Sixteen brittle magnets are glued round a servo motor's rotor in two rows of eight, each row 22 mm long, and this cover must keep any loose magnet or chip out of the gap to the stator. The magnets reach a diameter of 46.3 mm, the stator's bore is 48 mm, and the cover is carried by two aluminium end rings, 46.4 mm across and 3 mm thick, which stand 50 mm apart over their outer faces. At 6000 rpm each 6.1 g magnet pulls outward from a radius of about 21.5 mm. It must let the magnetic field through; 60,000 are needed a year.

Every tenth of a millimetre here comes out of the magnetic gap, so the wall should be as thin as the load allows. A loose magnet pulls with 52 N (0.0061 x 628² x 0.0215). If all eight of a row came off, the tube would carry 66 N of hoop pull in 0.2 x 22 mm of wall, which is 15 MPa. A wall of 0.2 mm in 304 stainless is plenty, and this steel is practically non-magnetic.

It is a plain length cut from thin-walled tube. The outside is 47 mm and leaves 0.5 mm to the stator. The inside is 46.6 mm, so it slides over the magnets with 0.15 mm all round and has 0.1 mm for glue on the end rings. At 50 mm long it covers both rings over their full thickness.

CAD program (OpenSCAD, mm):

```openscad
// Magnet sleeve.

$fn = 192;

STACK = 44;
SLEEVE_D = 47;
SLEEVE_T = 0.2;
BALANCE_T = 3;
SLEEVE_LENGTH = STACK + 2 * BALANCE_T;

eps = 0.01;

module ring(outside, bore, start, end) {
    translate([0, 0, start])
        difference() {
            cylinder(d = outside, h = end - start);
            translate([0, 0, -eps])
                cylinder(d = bore, h = end - start + 2 * eps);
        }
}

ring(SLEEVE_D, SLEEVE_D - 2 * SLEEVE_T, 0, SLEEVE_LENGTH);
```
